Prepared air has to get from a service unit, mounted high beside a valve actuator, down to the solenoid valve on the actuator's front. Origin: the tube's seat in the lower fitting; x right, z up; mm.

- Lower fitting: compression type for Ø8 tube, opening upward; its nut covers the first 10.5.
- Upper fitting: the same type, seat at x −115, z 218, in the same vertical plane, opening to the right; its nut covers 12.
- Both ends must be straight and round inside the nuts.
- Two bolt heads, 18.5 over their corners, stand beside the way at x ±20.5, z 71; a spanner must still reach them.
- Air: up to 8 bar, with oil mist. One stroke takes 1.39 litres at working pressure in 2.4 s.
- Damp surroundings, occasional knocks.
- 500 a year.

Both seats lie in one plane and their openings stand at right angles, so a single 90° bend joins them: 218 up, 115 to the left. The upright leg passes midway between the two bolt heads, with 7 free on each side.

I use stainless 304 tube, 8 × 1, which stands damp and knocks without a coating. Pressure asks little of it: 0.8 × 6 / (2 × 1) = 2.4 MPa in the wall. The 1 mm is there so that the fittings' ferrules can grip without crushing the tube. Its Ø6 bore passes 1.39 litres in 2.4 s at 579,000 / 28.3 = 20,500 mm/s, or about 20 m/s, which is acceptable over a third of a metre.

The bend's radius is 24, three tube diameters, so the tube keeps its section. It leaves straight legs of 194 and 91, far more than the nuts cover.

The model, in OpenSCAD:

```openscad
// Air tube. Its lower end is the origin.

$fn = 96;

LINE_D = 185;
CENTRE_Z = LINE_D / 2;
PAD_TOP = 155;
CYL_HALF_H = 79;
CYL_Z = CENTRE_Z + PAD_TOP + CYL_HALF_H;
NAMUR_Z = -40;
SOLENOID_H = 40;
TUBE_D = 8;
TUBE_WALL = 1;
TUBE_BEND_R = 24;
FITTING_HEX = 14;
UNIT_X = -122;
UNIT_Z = CENTRE_Z + 434;
SUPPLY_Z = CYL_Z + NAMUR_Z + SOLENOID_H / 2;
TUBE_START = SUPPLY_Z + 2;
TUBE_END = UNIT_X + FITTING_HEX / 2;
eps = 0.01;

rise = UNIT_Z - TUBE_START;

// Round bar along the tube's way, lengthened by extra at both ends
module way(r, extra = 0) {
    translate([0, 0, -extra])
        cylinder(r = r, h = rise - TUBE_BEND_R + extra);
    translate([-TUBE_BEND_R, 0, rise - TUBE_BEND_R])
        rotate([90, 0, 0])
            rotate_extrude(angle = 90)
                translate([TUBE_BEND_R, 0])
                    circle(r = r);
    translate([-TUBE_BEND_R, 0, rise])
        rotate([0, -90, 0])
            cylinder(r = r, h = -TUBE_END - TUBE_BEND_R + extra);
}

module tube() {
    difference() {
        way(TUBE_D / 2);
        way(TUBE_D / 2 - TUBE_WALL, eps);
    }
}

tube();
```
